Pushed up from below through a bracket, the hinge pin of a jib crane's arm must afterwards neither turn nor drop, and this part at its lower end sees to both. The pin has a 32 mm stub under a 40 mm shoulder that lies 0.5 mm below the bracket; from the bracket a keeper 15.9 mm thick hangs down, with its near edge 24.5 mm from the pin's axis and a 4 mm weld bead round its root, and a screw crosses the keeper 32.5 mm from that axis, its round head 13 mm across, against the keeper's side, with its top 10.5 mm below the bracket. The turning arm drags at the pin with 56 N m, and the pin, of C45 steel, weighs about 8.5 kg; the place is indoors with some splashing, and 300 are needed a year.

One flat disc can do both jobs: a notch in it straddles the keeper, and its rim rests on the screw's head. It is laser-cut from 9.53 mm S235 plate, welded to the pin's stub and painted. C45 hardens and can crack beside a weld made cold, so the stub must be preheated to about 250 °C and left to cool slowly. Between bracket and screw head there are 10.5 mm, so the pin has about 1 mm of play up and down.

The notch is 17 mm wide, which leaves about 0.6 mm on each side of the keeper, so it slips over as the pin comes up. Its floor stays 2 mm clear of the keeper's edge. The keeper bears near the rim, 34 mm from the axis, with 56 N m / 0.034 m = 1.6 kN.

At 70 mm across, the disc covers 4.5 mm of the length of the screw head's crest, enough for the weight of a pin. The notch's upper edge is milled back 4 mm at 45°. Without that bevel the disc would meet the keeper's weld bead before it reached the bracket. The 32.4 mm bore fits over the stub with 0.2 mm all round.

The part in CadQuery (millimetres):

```python
"""Pin flange, the way up it is fitted: the origin is on the pin's axis in the disc's underside, 10 mm below the bracket."""

import cadquery as cq

WELD_GAP = 0.4  # across a piece that is set into another and welded
WELD_LEG = 4  # of the fillet round the keeper's root
GUSSET_T = 9.53
KEEPER_RADIUS = 24.5  # from the pivot to its near edge
PIN_STUB_D = 32
PIN_FLANGE_D = 70
PIN_FLANGE_T = GUSSET_T
KEEPER_PLAY = 2  # to the floor of the flange's notch
PIN_NOTCH_W = 17  # straddles the keeper
PIN_NOTCH_BEVEL = WELD_LEG  # clears the keeper's bead, even with the flange right against the bracket

# the keeper stands in this notch, so the pin can't turn
notch_profile = cq.Sketch().rect(PIN_FLANGE_D, PIN_NOTCH_W).vertices().fillet(KEEPER_PLAY)
notch_x = KEEPER_RADIUS - KEEPER_PLAY + PIN_FLANGE_D / 2
notch = cq.Workplane("XY", origin=(notch_x, 0, 0)).placeSketch(notch_profile).extrude(PIN_FLANGE_T)
bevel = (
    cq.Workplane("XY", origin=(notch_x, 0, PIN_FLANGE_T - PIN_NOTCH_BEVEL))
    .placeSketch(notch_profile)
    .extrude(PIN_FLANGE_T, taper=-45)
)

flange = (
    cq.Workplane("XY")
    .circle(PIN_FLANGE_D / 2)
    .circle((PIN_STUB_D + WELD_GAP) / 2)
    .extrude(PIN_FLANGE_T)
    .cut(notch)
    .cut(bevel)
)

result = flange
```
